Buffer splashes must never reach the joint where a platinum wire is clamped under a brass plug, at up to 200 V and 4 to 60 °C. The joint sits in a polycarbonate cup, 10 mm across and 3 mm deep, in a 13 mm boss; measured up from the cup's floor, 7 mm washers and the wire's loop fill the first 1.3 mm, a hexagon 6 mm across flats follows to 3.8 mm, and a 3.9 mm shank continues to 35.8 mm, where it may be pushed sideways with 30 N. The wire leaves in a 1.3 mm sleeve through a 1.4 mm notch in the cup's side, 1.2 mm off centre, and the lid's socket, 19 mm deep, comes down to 16.8 mm. Each year 6,000 joints need this protection.

The seal has to follow a hexagon, two washers, a wire and a sleeve at once. A loose cap or gasket would leave gaps, so epoxy is poured in place and closes round all of them.

It fills the 3 mm cup and its notch, then rises in an elliptical cap, 13 across and 2.6 high. The cap covers the boss's whole rim and sheds drops. Over the hexagon's corners there is still about 1.4 of resin, and the shank leaves it at about 5.5, far below the socket.

The sleeve's end is buried about 2.1 deep. Beyond it the resin closes round the bare wire, so liquid creeping along the sleeve's bore is stopped there.

Cast round the hexagon, the resin also keeps the plug from unscrewing, and it helps to carry the side load. A split cap shapes the top and dams the notch during the pour.

The part in CadQuery (millimetres):

```python
"""Seal dome."""

from math import atan2, cos, radians, tan
import cadquery as cq

END_X, HEIGHT = 65, 108
BOSS_D = 13
BOSS_H = 3
CUP_D = 10
LEAD_NOTCH = 1.4  # open to the cup's rim
PLUG_D = 3.9
BASE_AF, BASE_H = 6, 2.5
WASHER_D = 7
WASHER_T = 0.5
DOME_H = 2.6
WIRE_D, WIRE_R, LOOP_R = 0.3, 0.5, 2
WIRE_Z = HEIGHT + WASHER_T + WIRE_D / 2
PLUG_Z = HEIGHT + 2 * WASHER_T + WIRE_D + BASE_H
SLEEVE_D = 1.3
SLEEVE_POTTED = 2.2
LEAD_X = END_X - 1.2


def cup_filling():
    """The plug's cup, with the notch by which the lead leaves it."""
    notch_l = BOSS_D / 2 + 0.2
    notch = (
        cq.Workplane("XY")
        .center(LEAD_X - END_X, -notch_l / 2)
        .rect(LEAD_NOTCH, notch_l)
        .extrude(BOSS_H)
        .intersect(cq.Workplane("XY").circle(BOSS_D / 2).extrude(BOSS_H))
    )
    return cq.Workplane("XY").circle(CUP_D / 2).extrude(BOSS_H).union(notch)


def bare_wire(d):
    """The wire from inside the sleeve to the plug's washers."""
    x, z = LEAD_X - END_X, WIRE_Z - HEIGHT
    start_y = -BOSS_D / 2
    corner = cq.Vector(x, start_y + SLEEVE_POTTED + 0.5, 0)
    end = cq.Vector(-LOOP_R, -1.5, 0)
    go = (end - corner).normalized()
    back = WIRE_R * tan(atan2(abs(go.x), go.y) / 2)
    bend_end = corner + go * back
    path = (
        cq.Workplane("XY", origin=(0, 0, z))
        .moveTo(x, start_y)
        .lineTo(x, corner.y - back)
        .tangentArcPoint((bend_end.x, bend_end.y), relative=False)
        .lineTo(end.x, end.y)
    )
    return cq.Workplane("XZ", origin=(x, start_y, z)).circle(d / 2).sweep(path)


def lead_sleeve(d):
    """The straight start of the sleeved lead, out of the cup."""
    start = (LEAD_X - END_X, -BOSS_D / 2 + SLEEVE_POTTED, WIRE_Z - HEIGHT)
    return cq.Workplane("XZ", origin=start).circle(d / 2).extrude(BOSS_D)


cap = (
    cq.Workplane("XZ")
    .moveTo(0, BOSS_H)
    .lineTo(BOSS_D / 2, BOSS_H)
    .ellipseArc(BOSS_D / 2, DOME_H, 0, 90)
    .close()
    .revolve(360, (0, 0, 0), (0, 1, 0))
)
dome = cup_filling().union(cap)

# It is poured round pin, washers, wire and sleeve, and locks the pin's base against turning
base = (
    cq.Workplane("XY", origin=(0, 0, PLUG_Z - HEIGHT))
    .polygon(6, (BASE_AF + 0.06) / cos(radians(30)))
    .extrude(-BASE_H)
)
washers = cq.Workplane("XY").circle(WASHER_D / 2 + 0.03).extrude(PLUG_Z - BASE_H - HEIGHT)
pin = cq.Workplane("XY").circle(PLUG_D / 2 + 0.03).extrude(2 * (BOSS_H + DOME_H))

result = (
    dome.cut(base)
    .cut(washers)
    .cut(pin)
    .cut(bare_wire(WIRE_D + 0.06))
    .cut(lead_sleeve(SLEEVE_D + 0.06))
)
```
